The lever that a welder squeezes to lock a hand clamp; 30,000 a year.

Datum: its pivot on the jaw, z toward the jaws, x away from the other handle; mm.

- Jaw plate: 6 thick, on a 5.85 pin at (0, 0). Its corner sweeps a 9 radius below the pin, on the +x side.
- Link: 6 thick, on a 5.85 pin at (−14.7, −34.1). It pushes toward the jaw pivot with 3.1 kN, and swings in from the −x side. A finger on it, 5.8 thick, must be stopped when its end reaches about (1, −25).
- Release lever: on a 2.85 pin at (−13.7, −66.5). With its washer it needs 12 between walls. It must rest on a floor, and its tail must stay reachable at z = −158.
- Both plates need about 0.3 of side play.
- A gloved hand squeezes with up to 250 N. Rain, dust and drops.

Link and release lever both enter from the side of the other handle, so a channel open on that side houses them. Its closed back makes a smooth grip.

It is pressed from 2 mm C45, then drilled and reamed in line. At 34 HRC it resists dents and wear at the holes, where the ears bear 3,100 / (2 × 2 × 5.85) = 132 MPa. Chrome plating keeps off rust.

The ears stand 6.3 mm apart inside for the two plates. The channel widens to 12 mm inside at the lever's pin, and to 17 mm outside at the grip.

The back stops 10.5 mm below the jaw pivot, because the jaw plate's corner sweeps through there. Lower down, the same back stops the link's finger and gives the lever its floor. The handle is about 148 mm long, so the lever's tail stands out beyond its end.

The part in FreeCAD (millimetres):

```python
"""Moving handle."""

import math
import FreeCAD as App
import Part
from FreeCAD import Vector

MOVING_SHEET = 2
PLATE = 6
SLOT = PLATE + 0.3  # the room between the ears for jaw plate and link, with 0.3 of side play
EAR = SLOT / 2 + MOVING_SHEET
THROUGH = 12  # from the middle plane, past the widest wall
HANDLE_C, HANDLE_D = (-14.7, -34.1), (-13.7, -66.5)  # the link's and the release lever's pivots, from the jaw pivot at the origin
EAR_R, BACK_TOP, PIN_HALF = 8, -10.5, 8
MOVING_ROWS = [(-146, 6.3, 8.5), (-128, 2.3, 8.5), (-110, -0.7, 8.5), (-90, -3, 8.5), (-72, -3.3, PIN_HALF), (-62, -2.5, PIN_HALF),
               (-40, 1.4, EAR), (BACK_TOP, 7.6, EAR), (-1, 14, EAR), (12, 15, EAR)]
MOVING_EDGE = [(-23.2, -35, 20), (-18.8, -62, 200), (-16, -92, 200), (-10.5, -119, 150), (-6.5, -138, 9), (12, -140.5)]
RIVET_HOLE = 6
LEVER_PIN = dict(hole=3, grip=2 * PIN_HALF, head=4.5, bore=1.8)


def turned(point, angle, origin=(0, 0)):
    """Where a point lies if its piece stands at origin and leans toward +x by angle."""
    c, s = math.cos(math.radians(angle)), math.sin(math.radians(angle))
    return (origin[0] + point[0] * c + point[1] * s, origin[1] - point[0] * s + point[1] * c, *point[2:])


def rounded(corners):
    """An outline through corners, each with its radius; the first is sharp."""
    points = [Vector(c[0], -THROUGH, c[1]) for c in corners]
    edges = []
    last = points[0]
    for corner, before, at, after in zip(corners[1:], points, points[1:], points[2:] + points[:1]):
        back, on = (before - at).normalize(), (after - at).normalize()
        radius = sum(corner[2:])
        half_angle = back.getAngle(on) / 2
        cut = radius / math.tan(half_angle)
        start, end = at + back * cut, at + on * cut
        edges.append(Part.LineSegment(last, start).toShape())
        if radius:
            middle = at + (back + on).normalize() * (radius / math.sin(half_angle) - radius)
            edges.append(Part.Arc(start, middle, end).toShape())
        last = end
    edges.append(Part.LineSegment(last, points[0]).toShape())
    return Part.Wire(edges)


def row_at(rows, z):
    """The sizes at z, on smooth curves through the rows that stay level where a size repeats."""
    rates = [[(v - u) / (b[0] - a[0]) for u, v in zip(a, b)] for a, b in zip(rows, rows[1:])]
    slopes = [rates[0], *([2 * p * q / (p + q) if p * q > 0 else 0 for p, q in zip(*pair)] for pair in zip(rates, rates[1:])), rates[-1]]
    k = sum(row[0] < z for row in rows[1:-1])
    h = rows[k + 1][0] - rows[k][0]
    t = (z - rows[k][0]) / h
    return [a + (b - a) * t * t * (3 - 2 * t) + h * t * (1 - t) * (p * (1 - t) - q * t) for a, b, p, q in zip(rows[k], rows[k + 1], slopes[k], slopes[k + 1])]


def slot(x1, x2, r, z):
    """A round-ended outline from x1 to x2 at height z."""
    a, b = Vector(x1 + r, r, z), Vector(x2 - r, r, z)
    c, d = Vector(x2 - r, -r, z), Vector(x1 + r, -r, z)
    return Part.Wire([
        Part.LineSegment(a, b).toShape(),
        Part.Arc(b, Vector(x2, 0, z), c).toShape(),
        Part.LineSegment(c, d).toShape(),
        Part.Arc(d, Vector(x1, 0, z), a).toShape(),
    ])


def channel(rows, inset, step=3.5):
    """The round-backed body that a handle is formed over, inset from the handle's outer face."""
    count = round((rows[-1][0] - rows[0][0]) / step)
    front = -45
    sections = []
    for i in range(count + 1):
        z, back, half = row_at(rows, rows[0][0] + (rows[-1][0] - rows[0][0]) * i / count)
        sections.append(slot(front + inset, back - inset, half - inset, z))
    return Part.makeLoft(sections, True, False, False, 8)


def cross_cylinder(point, radius):
    """A cylinder across the whole handle, centred on point in the side view."""
    return Part.makeCylinder(radius, 2 * THROUGH, Vector(point[0], THROUGH, point[1]), Vector(0, -1, 0))


outline = rounded([turned((-EAR_R, 0), 22.5), *MOVING_EDGE, (12, BACK_TOP), (2.8, BACK_TOP, 1), turned((EAR_R, 0), 30)])
profile = Part.Face(outline).extrude(Vector(0, 2 * THROUGH, 0)).fuse(cross_cylinder((0, 0), EAR_R))
rivet_holes = [cross_cylinder(point, RIVET_HOLE / 2) for point in [(0, 0), HANDLE_C]]
pin_hole = cross_cylinder(HANDLE_D, LEVER_PIN["hole"] / 2)

handle = channel(MOVING_ROWS, 0).cut(channel(MOVING_ROWS, MOVING_SHEET)).common(profile)
for hole in [*rivet_holes, pin_hole]:
    handle = handle.cut(hole)

result = handle
Part.show(result)
```
